Four M3 countersunk screws hold the front of a quadcopter's roof plate, and an action camera's mount hangs on the same four. Each needs a seat for its head: 4,000 a year.

Datum: the plate's top face, on the screw axis. The plate is 2.5 mm carbon laminate with a straight 3.2 mm hole, opened to 3.8 mm at the top face. The screw has a 90° head, 5.5 mm across, with a 0.4 mm cylindrical rim.

The battery's lead passes close by, so keep the seat low and free of sharp edges. The camera mount can put 7 N on one screw at 9 g, on top of the tightening force. The seat is in plain view, gets wet and is handled at every repair.

A small ring with a conical seat is turned from bar. Aluminium 6061-T6 is strong enough for an M3 head and takes black anodising, which suits a visible part in the wet.

The base is 8 mm across and bears on π/4 × (8² − 3.8²) = 39 mm² of laminate, so the tightening force is spread well beyond the 5.5 mm head.

The height is 2.5 mm. The head's rim stands 0.4 mm proud of it, which makes 2.9 mm in all. The 90° cone is 1.15 mm deep and leaves 1.35 mm of straight 3.2 mm hole beneath it, so the head never reaches the plate.

A 0.9 mm bevel brings the top down to 6.2 mm and takes away the edge that would catch leads and fingers.

The model, in FreeCAD:

```python
"""Cup washer."""

import FreeCAD as App
import Part
from FreeCAD import Vector

CLEAR_D = 3.2
FLAT_HEAD_D = 5.5
CUP_D, CUP_H, CUP_TOP_D = 8, 2.5, 6.2

washer = Part.makeCylinder(CUP_D / 2, CUP_H)
top_edges = [e for e in washer.Edges if e.CenterOfMass.z > CUP_H - 0.01]
washer = washer.makeChamfer((CUP_D - CUP_TOP_D) / 2, top_edges)

# 90 degree countersink: as deep as the radius shrinks
sink_depth = (FLAT_HEAD_D - CLEAR_D) / 2
hole = Part.makeCylinder(CLEAR_D / 2, CUP_H + 2, Vector(0, 0, -1))
sink = Part.makeCone(CLEAR_D / 2, FLAT_HEAD_D / 2, sink_depth, Vector(0, 0, CUP_H - sink_depth))
washer = washer.cut(hole).cut(sink).removeSplitter()

result = washer
Part.show(result)
```
